A robot's wrist is held in a fork. A gear unit carries it on one side; on the other it runs in a ball bearing, and your part holds that bearing in the fork's cheek.

Measure inward from the cheek's outer face:
- The cheek is 8 mm thick, with a Ø66 H7 bore and four M3 threads on a Ø74 circle. The seat round it is Ø84.
- The bearing is 45 x 58 x 7 mm and lies between 10 and 17 mm.
- The wrist's Ø45 journal ends at 9 mm. Its shoulder, which turns, stands at 17.5 mm.

Two motor leads leave the journal on the axis and must pass outward. Outside sits a plastic drum that coils them, with a Ø39.8 spigot 5 mm long and two M3 screws on a Ø56 circle. Its floor covers the Ø74 circle too, and has four Ø7 holes there for screw heads, each at 45° to the drum's own screws.

The bearing may see 650 N radially in a hard stop. The part must go in after the wrist is in the fork. 300 a year.

The bearing lies beyond the 8 mm cheek, so the part is a flanged cup that reaches through the bore and holds it there. It goes in from outside, over the journal, once the wrist is in place.

Spigot and bearing seat must run true to each other, so both are turned in one chucking. The spigot is 0.04 mm under its Ø66 bore and the seat 0.02 mm under the bearing's outer ring. The wall between them is 4 mm. At 650 N, on 58 × 7 mm of seat, the pressure is 1.6 MPa, so 6061 aluminium is plenty.

The cup is 17 mm deep and stops 0.5 mm short of the turning shoulder. A 4 mm deep relief behind the bearing leaves 3 mm in front of the journal's end.

The flange is Ø82 and 4 mm thick. Its Ø40 bore passes the leads and centres the drum, whose two M3 threads are tapped 7 mm deep beside it.

CAD program (FreeCAD, mm):

```python
"""Fork cap. z = 0 is the cheek's outer face and +Z points outward, so depths into the cheek are negative."""

import math
import FreeCAD as App
import Part
from FreeCAD import Vector

PITCH = {3: 0.5, 4: 0.7, 5: 0.8, 6: 1, 8: 1.25, 10: 1.5, 12: 1.75, 16: 2, 24: 3}
CLEAR = {3: 3.4, 4: 4.5, 5: 5.5, 6: 6.6, 8: 9, 10: 11, 12: 13.5, 16: 18}
DRILL_POINT = 140


def polar(radius, angle):
    return radius * math.cos(math.radians(angle)), radius * math.sin(math.radians(angle))


def ring(circle, count, start=0):
    return [polar(circle / 2, start + 360 * k / count) for k in range(count)]


def tapped(z, at, size, depth):
    """Blind tapped holes that go down from a face at z. A thread is drawn at its major diameter."""
    pitch = PITCH[size]
    r, core = size / 2, round(size - pitch + 0.024, 1) / 2
    drilled = depth + 2.5 * pitch  # depth of the drill's full diameter
    tip = drilled + core / math.tan(math.radians(DRILL_POINT / 2))
    hole = turned([(0, 0), (r, 0), (r, -depth), (core, -depth), (core, -drilled), (0, -tip)])
    return [hole.translated(Vector(x, y, z)) for x, y in at]


def clear(z, at, size, depth):
    """Clearance holes that go down from a face at z."""
    return [Part.makeCylinder(CLEAR[size] / 2, depth, Vector(x, y, z - depth)) for x, y in at]


def bevelled(profile):
    """A profile of (radius, z) with each corner that has a third number chamfered by it."""
    points = []
    for k, (r, z, *size) in enumerate(profile):
        for other in (profile[k - 1], profile[(k + 1) % len(profile)]) if size else ():
            share = size[0] / math.dist((r, z), other[:2])
            points.append((r + (other[0] - r) * share, z + (other[1] - z) * share))
        points += [] if size else [(r, z)]
    return points


def turned(profile):
    """A round piece about Z from its half section."""
    points = [Vector(r, 0, z) for r, z in bevelled(profile)]
    section = Part.Face(Part.makePolygon(points + points[:1]))
    return section.revolve(Vector(0, 0, 0), Vector(0, 0, 1), 360)


PLAY = 0.04  # a made spigot is this much under its H7 bore
TIGHT = 0.02  # a bearing's seat is this much under its outer ring
LEAD = 0.5  # lead-in chamfer
FORK_BEARING, FORK_CAP_D, FORK_CAP_FLANGE, FORK_CAP_AT = (45, 58, 7), 66, 82, ring(74, 4, 45)  # 6809
FORK_CAP_DEPTH, FORK_SEAT_DEPTH, FORK_CAP_T, FORK_CAP_BORE = 17, 10, 4, 40
FORK_CAP = [
    ((FORK_BEARING[1] - TIGHT) / 2, -FORK_CAP_DEPTH, LEAD),
    ((FORK_CAP_D - PLAY) / 2, -FORK_CAP_DEPTH, LEAD),
    ((FORK_CAP_D - PLAY) / 2, 0),
    (FORK_CAP_FLANGE / 2, 0, LEAD),
    (FORK_CAP_FLANGE / 2, FORK_CAP_T, LEAD),
    (FORK_CAP_BORE / 2, FORK_CAP_T, 1),
    (FORK_CAP_BORE / 2, -6),
    (27, -6),
    (27, -FORK_SEAT_DEPTH),
    ((FORK_BEARING[1] - TIGHT) / 2, -FORK_SEAT_DEPTH),
]
FORK_CAP_HOLES = clear(FORK_CAP_T, FORK_CAP_AT, 3, FORK_CAP_T)
COIL_DRUM_AT = ring(56, 2, 90)
COIL_DRUM_THREADS = tapped(FORK_CAP_T, COIL_DRUM_AT, 3, 7)

cap = turned(FORK_CAP)
for hole in FORK_CAP_HOLES + COIL_DRUM_THREADS:
    cap = cap.cut(hole)

result = cap
Part.show(result)
```
